This part closes the front of a robot joint: it holds the outer ring of a crossed roller bearing and a shaft seal. Measured forward from its rear face, the 65 mm bearing ring reaches in 7 mm, and the seal, 58 mm across and 4 mm wide, sits directly in front. The next link turns 11.5 mm in front of the rear face. A clamp ring grips a 91 mm diameter round the part, and its inner rib, bored 74 mm, begins at 10.3 mm. Sixteen M4 x 50 cap screws on a 75 mm circle draw the joint together. Their threads start 41 mm behind the rear face and should be filled for 6.5 mm. The bearing brings a tilting moment of up to 204 N m. Yearly need: 2,000.

Everything here is round and coaxial, so I turn it from 7075-T6 tube. Seal bore and bearing seat are cut in one clamping, which keeps the lip true to the rollers.

The 65 mm seat is 7 mm deep. In front of it a ledge 3.5 mm wide holds the bearing ring, and the 58 mm seal bore runs through that ledge. The body is 91 mm across for 9 mm. The last 2 mm step down to 65 mm to pass inside the clamp ring's rib, and they end 0.5 mm short of the turning link.

The screw length fixes the head seats: 50 - 41 - 6.5 leaves 2.5 mm of metal under each head. Counterbores 7.4 mm wide sink the heads below the face and leave 1.3 mm to the bearing seat. Tilting adds 2 x 204 / (16 x 0.0375) = 680 N to the worst screw. The strong alloy gives these thin sections margin. The finished cap is anodised.

The part in build123d (millimetres):

```python
"""Large bearing cap. z points forward from the joint's seam, so the cap's rear face lies at z = -22.5 and its front at z = -11.5."""

import math
from collections import namedtuple
from build123d import *

OVERLOAD, EFFICIENCY = 3, {100: 0.75, 160: 0.7}
MOTOR_NM_PER_A = {100: 0.065, 160: 0.044}  # wound to suit the ratio: at full speed they give 20.4 and 22.1 V against the rail's 24
SEAM = 0.5
LEAD_IN = 0.5
PITCH = {2: 0.4, 2.5: 0.45, 3: 0.5, 4: 0.7, 5: 0.8, 6: 1, 8: 1, 12: 1, 16: 1, 20: 1}
CLEAR = {2: 2.4, 2.5: 2.9, 3: 3.4, 4: 4.5, 5: 5.5, 6: 6.6}
CAP_HEAD = {2: 3.8, 2.5: 4.5, 3: 5.5, 4: 7, 5: 8.5, 6: 10}
BEARING_W, SEAL_W, CAP_PILOT = 10, 4, 1
DISC_T = 2
DISC_SPIGOT = 3
FRONT_BEARING = (25, 32, 4)
TUBE_SEAT = 14
CAM_PILOT = 1.5
TIE_SCREWS = 4
TIE_GRIP = 17.5
REAR_PLATE_T = 2
COIL_END_GAP, COIL_SIDE_GAP = 1, 0.6  # behind and round a motor's end windings
BRAKE_T = 11
READER_T = 0.9
READER_GAP = 0.4
STANDOFF_L = 4
RIM_L = 13
THROUGH_SCREW_L = 50
THROUGH_THREAD_L = 6.5


class Drive:
    """One size of drive. Its stations are depths behind the seam of its joint. It is screwed by a flange to its link's rim or,
    where the gear leaves no room for a flange, it is collared: it slides into a collar of the link and takes radial screws under the ring."""

    collared, rim_l, cap_pilot, gear_rim, cam_dish, gear_screw, boss_screw_l = False, RIM_L, CAP_PILOT, 0, 0, 3, 16
    limit_nm = math.inf  # the torque at which its board limits the current, if that is under the gear's peak

    def __init__(self, **sizes):
        self.__dict__.update(sizes)
        geared_nm = self.motor_nm * self.ratio * EFFICIENCY[self.ratio]
        self.rated = math.floor(min(geared_nm, self.gear_nm[1]))
        self.peak = math.floor(min(OVERLOAD * geared_nm, self.gear_nm[2], self.limit_nm))
        self.amps = round(self.motor_nm / MOTOR_NM_PER_A[self.ratio] * math.sqrt(2 / 3), 1)  # in each of the three leads
        self.hub_pin_l, self.hub_pin_pcd, self.way_d = 2 * self.hub_pin + 2, self.hub_d - self.hub_pin - 4, self.hub_d - 2 * self.hub_pin - 7
        self.hub_pin_depth = self.hub_pin_l - self.end_wall + SEAM
        self.tie_angle = 180 / self.mount_screws
        self.dowel_angle = 90 - self.tie_angle
        self.cap_front = self.neck_l + SEAM
        self.bearing_front = self.cap_front + SEAL_W
        self.bearing_back = self.bearing_front + BEARING_W
        self.hub_back = self.bearing_back - DISC_SPIGOT
        self.cap_back = self.bearing_front + self.cap_pilot
        self.mouth = self.cap_back if self.collared else self.mount
        self.cup_front = self.bearing_back + DISC_T
        self.gear_front = self.cup_front + self.cup_l
        self.gear_back = self.gear_front + self.gear_w
        self.spline_back = self.gear_back + self.gear_rim
        self.head_seat = self.spline_back + THROUGH_THREAD_L - THROUGH_SCREW_L if self.collared else self.cap_front + 2
        self.flange_back = self.head_seat + TIE_GRIP
        self.shaft_front = self.gear_back - self.cam_dish - CAM_PILOT
        self.ball_front = self.gear_back - self.cam_dish + 2
        self.ball_back = self.ball_front + FRONT_BEARING[2]
        self.stack_front = self.ball_back + 0.5 + self.coil_l
        self.stack_back = self.stack_front + self.stack_l
        self.carrier_back = self.stack_back + self.coil_l + COIL_END_GAP
        self.brake_front = self.carrier_back + REAR_PLATE_T
        self.board_front = self.brake_front + BRAKE_T + STANDOFF_L
        self.shaft_back = self.board_front - READER_T - READER_GAP
        self.tube_front, self.tube_back = self.cup_front + self.boss_t - TUBE_SEAT, self.board_front - SEAM
        self.can_d, self.rear_pcd = self.motor_d + 8, self.motor_d + 4
        self.coil_room_d = self.motor_d - 2 * self.motor_rim + 2 * COIL_SIDE_GAP
        self.lead_r = (self.motor_d / 2 - self.motor_rim + self.gap_d / 2 + 1.3) / 2


LARGE = Drive(name="Large", collared=True, mount=42, mount_screws=16, case_d=91, pilot_d=85, rim_l=27, neck_d=72, hub_d=62, neck_l=11, funnel_l=5, ring_rib=12.2, end_wall=6, hub_pin=6, neck_screw=4,
              bearing_bore=40, bearing_d=65, cap_pilot=7, seal_bore=48, seal_d=58, shoulder_bore=58, bearing_kn=10.6,
              gear=25, ratio=160, gear_nm=(87, 140, 229), limit_nm=204, gear_d=85, gear_w=10, gear_rim=2, cam_dish=2, gear_pcd=75, gear_screws=16, gear_screw=4, gear_pilot=67, teeth_d=63.5,
              cup_l=24, boss_d=40, boss_t=4, boss_bore=20, boss_pcd=30, boss_screws=8, boss_screw=6, boss_screw_l=20, boss_pin_pcd=34,
              motor_d=70, stack_l=19, coil_l=5, gap_d=51, rotor_bore=40, motor_rim=2, motor_nm=0.84, lead="AWG14", brake_d=58, brake_disc_d=46, brake_nm=0.85,
              grams=dict(outer=93, inner=67, spline=195, cup=70, cam=155, stator=282, rotor=117, brake=162, disc=19))
DOWN = (Align.CENTER, Align.CENTER, Align.MAX)
FLIP = Rot(180, 0, 0)
Holes = namedtuple("Holes", "places d depth kind sink counter", defaults=("drill", 0, None))  # each place's z points out of the metal


def circle(pcd, count, z=0, start=0, under=False):
    """Places on a bolt circle, on a face that looks up or, with under, down."""
    angles = [start + 360 * i / count for i in range(count)] if isinstance(count, int) else count
    return [Rot(0, 0, a) * Pos(pcd / 2, 0, z) * (FLIP if under else Pos()) for a in angles]


def tap_drill(h):
    """Diameter and depth of the hole that is drilled for a thread."""
    return h.d - PITCH[h.d], h.depth + 3 * PITCH[h.d]


def drill(*patterns):
    """Cuts patterns of holes into the part that is being built."""
    for h in patterns:
        with Locations(*h.places):
            with Locations((0, 0, 0.01)):
                Cylinder(h.d / 2, h.depth + 0.01, align=DOWN, mode=Mode.SUBTRACT)
            if h.kind == "tap":
                Cylinder(tap_drill(h)[0] / 2, tap_drill(h)[1], align=DOWN, mode=Mode.SUBTRACT)
            if h.sink:
                with Locations((0, 0, 0.1)):
                    Cone(0, h.sink / 2 + 0.1, h.sink / 2 + 0.1, align=DOWN, mode=Mode.SUBTRACT)
            if h.counter:
                Cylinder(h.counter[0] / 2, h.counter[1], align=DOWN, mode=Mode.SUBTRACT)


def stepped(start, *steps, bore=False, edge=LEAD_IN):
    """(radius, z) along steps (diameter, z at which it ends), with a chamfer on each outer corner."""
    out, sign, z = [], -1 if bore else 1, start
    way = math.copysign(1, steps[0][1] - start)
    for i, (d, end) in enumerate(steps):
        drops = [sign * (d - steps[k][0]) / 2 if 0 <= k < len(steps) else d for k in (i - 1, i + 1)]
        first, last = (0 if drop <= 0 else drop if edge and drop < 0.7 else round(min(edge, drop / 3, abs(end - z) / 3), 1) for drop in drops)
        out += [(d / 2 - sign * first, z)] * bool(first) + [(d / 2, z + way * first), (d / 2, end - way * last)] + [(d / 2 - sign * last, end)] * bool(last)
        z = end
    return list(dict.fromkeys((round(r, 4), round(z, 4)) for r, z in out))


def half_section(outside, inside=None, at=Pos()):
    """The sketch that is revolved for a round piece."""
    inside = inside or [(0, outside[0][1]), (0, outside[-1][1])]
    return at * Face(Wire.make_polygon([(r, 0, z) for r, z in outside + inside[::-1]]))


def case_places(s, z):
    return circle(s.mount_pcd, s.mount_screws, z), circle(s.mount_pcd, TIE_SCREWS, z, s.tie_angle)


def gear_places(s, z, under=False):
    """The circular spline's screws. In a collared drive they go through cap, housing and spline into the carrier, between the radial screws."""
    return circle(s.gear_pcd, s.gear_screws, z, s.tie_angle * s.collared, under)


def cap_profile(s):
    return (stepped(-s.cap_front, (s.bearing_d if s.collared else s.mount_pcd - 7, -s.cap_front - 2), (s.case_d, -s.cap_back), edge=0.3),
            stepped(-s.cap_front, (s.seal_d, -s.bearing_front), (s.bearing_d, -s.cap_back), bore=True))


def cap_holes(s):
    face = s.cap_front + 2
    if s.collared:
        return [Holes(gear_places(s, -face), CLEAR[s.gear_screw], s.cap_back - face + 1, counter=(CAP_HEAD[s.gear_screw] + 0.4, s.head_seat - face))]
    return [Holes(sum(case_places(s, -face), []), CLEAR[3], s.cap_back - face + 1)]


s = LARGE

with BuildPart() as cap:
    revolve(half_section(*cap_profile(s)), Axis.Z)
    drill(*cap_holes(s))

result = cap.part
```
